A hose with a robot tool's leads starts beside the head of a lifting column and needs an anchor there that takes a pull of 100 N. From the column's axis and the floor, the head's side face is 65 mm out, with two M6 screw positions 16 mm either side of centre at 1,097 mm. A 2.5 mm sheet hanger lies against that face under the same screws and turns outward with its top at about 1,084 mm, its bend ending at 1,087 mm. Above, the arm's mounting plate reaches 94 mm out, with its underside at 1,121 mm. The hose rises from an M32 x 1.5 fitting with a 40 mm collar and a lock nut 38 mm across flats. Fifty are needed a year, for indoor use.

The hose has to rise past the mounting plate, so its fitting must stand outside that plate's edge. With the 40 mm collar and 3 mm to spare, its axis lies 94 + 20 + 3 = 117 mm out.

An angle of sheet does this: one leg under the screws, one level shelf with a 32.5 mm hole. The shelf's top is at 1,115 mm, 6 mm under the plate. It runs 23 mm past the hole's centre and is 56 mm wide, so the lock nut seats all round. The leg ends at 1,088 mm, just above the hanger's bend, and shares the hanger's screws through two 6.6 mm holes.

At the fold, 100 N on a 46.5 mm lever gives 4.65 N m. In sheet 56 mm wide and 3 mm thick that is 55 MPa, and about 75 MPa between the screw holes, well within 5052-H32, which also folds without cracking at a 3 mm radius. The bracket is laser-cut, folded, tumbled and anodised.

CAD program (build123d, mm):

```python
"""Hose bracket."""

import math
from build123d import *

CLEAR = {3: 3.4, 4: 4.5, 5: 5.5, 6: 6.6, 8: 9, 10: 11}
PANEL_T = 2.5
HEAD = (130, 80, 35)
HEAD_Z = 1086
HEAD_SCREW_X = 35
HEAD_SCREW_Z = 1097
HEAD_SIDE_Y = 16
HOSE_D, HOSE_X, BRACKET_T, BRACKET_W, BRACKET_Z = 32, -117, 3, 56, 1115
X = Vector(1, 0, 0)
Y = Vector(0, 1, 0)
CUT = Mode.SUBTRACT


def corners(points):
    """A closed outline (r, z) in which a third number breaks that corner by so much."""
    out = []
    for before, here, after in zip(points[-1:] + points[:-1], points, points[1:] + points[:1]):
        if len(here) == 2:
            out.append(tuple(here))
            continue
        for other in (before, after):
            far = math.dist(here[:2], other[:2])
            out.append(tuple(a + (b - a) * here[2] / far for a, b in zip(here[:2], other[:2])))
    return out


def section(points):
    """The half section of a round piece, to revolve about Z."""
    return Face(Wire.make_polygon([(r, 0, z) for r, z in corners(points)]))


def facing(origin, normal, x_dir=None):
    """A place whose z is the normal."""
    return Location(Plane(origin=origin, x_dir=x_dir, z_dir=normal) if x_dir else Plane(origin=origin, z_dir=normal))


def sink(places, steps):
    """Cuts one stepped hole (radius, depth) at each place."""
    tool = Solid.revolve(section([(0, 0.2), (steps[0][0], 0.2), *((r, -deep) for r, deep in steps), (0, -steps[-1][1])]), 360, Axis.Z)
    with Locations(*places):
        add(tool, mode=CUT)


def drilled(places, d, deep):
    sink(places, [(d / 2, deep)])


def bent_strip(points, t, inner_r):
    """The section of a bent sheet: its middle line through the points, with round bends."""
    with BuildSketch() as strip:
        with BuildLine():
            FilletPolyline(*points, radius=inner_r + t / 2)
        trace(line_width=t)
    return strip.sketch


def head_screws(inset=0.0):
    """Front and back; then the two on the left, which also hold the hose bracket."""
    faces = [facing((x, side * (HEAD[1] / 2 - inset), HEAD_SCREW_Z), Y * side) for side in (-1, 1) for x in (-HEAD_SCREW_X, HEAD_SCREW_X)]
    return faces, [facing((inset - HEAD[0] / 2, y, HEAD_SCREW_Z), -X) for y in (-HEAD_SIDE_Y, HEAD_SIDE_Y)]


def hose_bracket_line():
    leg = -HEAD[0] / 2 - PANEL_T - BRACKET_T / 2
    return [(HOSE_X - 23, BRACKET_Z - BRACKET_T / 2), (leg, BRACKET_Z - BRACKET_T / 2), (leg, HEAD_Z + 2)]


with BuildPart() as bracket:
    extrude(Plane.XZ * bent_strip(hose_bracket_line(), BRACKET_T, BRACKET_T), BRACKET_W / 2, both=True)
    drilled([Pos(HOSE_X, 0, BRACKET_Z)], HOSE_D + 0.5, BRACKET_T)
    drilled(head_screws(-PANEL_T - BRACKET_T)[1], CLEAR[6], BRACKET_T)

result = bracket.part
```
